Two of these plates, face to face, make one finger of a small gripper that picks up flat-sided blocks; two fingers a robot, 2,000 plates a year. Put the datum at the pivot on the finger's crank, x toward the tip. A guide link holds the finger parallel by a second pivot at (19.5, -9), and both pivots are 4.96 mm bushes that turn in the finger. With the gripper shut, the pivot is 16.7 mm from the centreline, where the fingers must meet, and the block is held about 46 mm ahead of it. The grip presses with up to 9 N, or 37 N if its drive stalls wide open.

The finger stays parallel as it moves, so its gripping face can be a plain straight edge. It lies 16.7 mm from the crank pivot, which makes the fingers meet on the centreline, and is about 6 mm long between its rounded ends. Two plates together give it 6 mm of width. Behind it the outline steps back, so only the tip touches the block.

It is laser-cut from 3 mm 5052-H32. Both pivot holes are reamed to 5 mm to run on the bushes. A third hole near the tip takes an M3 screw that ties the pair together.

The neck behind the jaw is the weak place, 6.4 mm deep at its rear end. Even if one plate took the whole stall force, 37 N x 21 mm x 6 / (3 x 6.4²) = 38 MPa, against a yield of 193.

The plate is symmetrical through its thickness, so turning it over serves the opposite finger.

CAD program (OpenSCAD, mm):

```openscad
// Finger plate. The crank pivot is the origin; the jaw faces -y.

$fn = 96;

M3_HOLE = 3.2;
GRIP_T = 3;
CRANK_X = 30;
CRANK_Y = 14;
GUIDE_X = 49.5;
GUIDE_Y = 5;
FINGER_TIP = [45.5, -13];
JAW = 16.7;
BUSH_HOLE = 5;
KNUCKLE = [GUIDE_X - CRANK_X, GUIDE_Y - CRANK_Y];  // the finger's guide pivot, from its crank pivot
eps = 0.01;

PIVOT_R = 4;
CORNER_R = 1.5;

// x, y and fillet radius of each corner
OUTLINE = [
    [-5, -3, PIVOT_R],
    [17, -13.8, CORNER_R],
    [22, -13.8, CORNER_R],
    [25, -11, CORNER_R],
    [37, -11, CORNER_R],
    [42, -JAW, CORNER_R],
    [50.5, -JAW, CORNER_R],
    [50.5, -10.5, CORNER_R],
    [46, -5.5, CORNER_R],
    [22, -4.5, CORNER_R],
    [1, 5.5, PIVOT_R],
    [-5, 3.5, PIVOT_R]
];

function xy(p) = [p[0], p[1]];
function unit(v) = v / norm(v);

// Arc of radius r that rounds corner p, coming from a and going on to b
function fillet(a, p, b, r) =
    let (
        u = unit(a - p),
        v = unit(b - p),
        half = acos(u * v) / 2,
        centre = p + unit(u + v) * r / sin(half),
        start = p + u * r / tan(half) - centre,
        from = atan2(start[1], start[0]),
        turn = sign(cross(v, u)) * (180 - 2 * half),
        steps = ceil($fn * abs(turn) / 360)
    )
    [for (i = [0 : steps])
        let (angle = from + turn * i / steps)
        centre + r * [cos(angle), sin(angle)]];

module rounded_polygon(corners) {
    n = len(corners);
    polygon([
        for (i = [0 : n - 1])
            each fillet(xy(corners[(i + n - 1) % n]), xy(corners[i]),
                        xy(corners[(i + 1) % n]), corners[i][2])
    ]);
}

module hole(d) {
    cylinder(d = d, h = GRIP_T + 2 * eps, center = true);
}

module finger() {
    difference() {
        linear_extrude(GRIP_T, center = true)
            rounded_polygon(OUTLINE);
        for (p = [[0, 0], KNUCKLE])
            translate(p) hole(BUSH_HOLE);
        translate(FINGER_TIP) hole(M3_HOLE);
    }
}

finger();
```
